A square plate, 100 mm across and 10 mm thick, rolls about its centre in front of a fixed housing. It works within ±3°, sensors cut the drive at 3.5°, and this part has to stop it mechanically in both directions before 5°. The housing's side face is 51 mm from the axis, 1 mm further out than the plate's edge, and starts 2 mm behind the plate. It runs back 20 mm and has two M3 threads, 4 mm back from its front edge and 7.5 mm above and below the axis. They break through into a bearing's seat, where the bearing's ring lies 3.9 mm below the face, so a screw may enter 3.5 mm at most. The drive is rated at 6 N·m; if the sensors fail it can stall at 19 N·m. One is needed per stage, 60 a year.

When a square plate turns, its straight edge swings outward, so one flat piece beside it can stop both directions. I use 6 mm 6061, laser cut to 24 x 23 mm, tumbled and anodised.

It is screwed to the housing's side and overlaps the plate's edge by 3 mm, with a 1 mm gap at rest. Its ends lie 12 mm above and below the axis, where the edge closes that gap at about 4.1°: past the sensors and short of 5°.

Contact acts on a lever of about 15.6 mm. At 6 N·m that is 385 N, but a stall is what the stop meets when the sensors fail, and at 19 N·m it is 1.2 kN, 7 mm out from the screws. The stop reaches 18 mm back from the housing's front edge, so the overhang raises this to only 1.8 kN on the two screws, most of it on the one nearer the contact. Reaching 11 mm back, it would load them with about 2.5 kN. The stall also puts 165 MPa on the 8.6 mm of metal beside the nearer hole, and 6061-T6 yields at 276 MPa; a 4 mm stop would see about 370 MPa, and bend.

It is held by M3 x 10 screws of class 12.9, good for about 5 kN, on 0.5 mm washers; their 3.5 mm of thread in the 6061 housing holds about 2.6 kN, enough even if one screw takes the whole 1.8 kN. They are tightened to 1 N·m, which pulls about 1.7 kN; the 2 N·m usual for their class would pull 3.3 kN and strip the housing.

The part in CadQuery (millimetres):

```python
"""Roll stop."""

import cadquery as cq

CLEARANCE = {2: 2.4, 2.5: 2.9, 3: 3.4, 4: 4.5, 5: 5.5, 6: 6.6}


def grid(us, vs):
    return [(u, v) for u in us for v in vs]


def both(half, about=0):
    return (about - half, about + half)


ROLL_STOP_SCREWS, ROLL_STOP_T = grid((4,), both(7.5)), 6  # M3 x 10, class 12.9, on 0.5 washers, tightened to 1 N m

stop = (
    cq.Workplane("YZ")
    .moveTo((-5 + 18) / 2, 0)
    .rect(18 + 5, 2 * 12)  # the long tail eases the screws in a stall
    .extrude(ROLL_STOP_T)
    .edges("|X")
    .chamfer(1)
    .faces(">X")
    .workplane(origin=(0, 0, 0))
    .pushPoints(ROLL_STOP_SCREWS)
    .hole(CLEARANCE[3])
)

result = stop
```
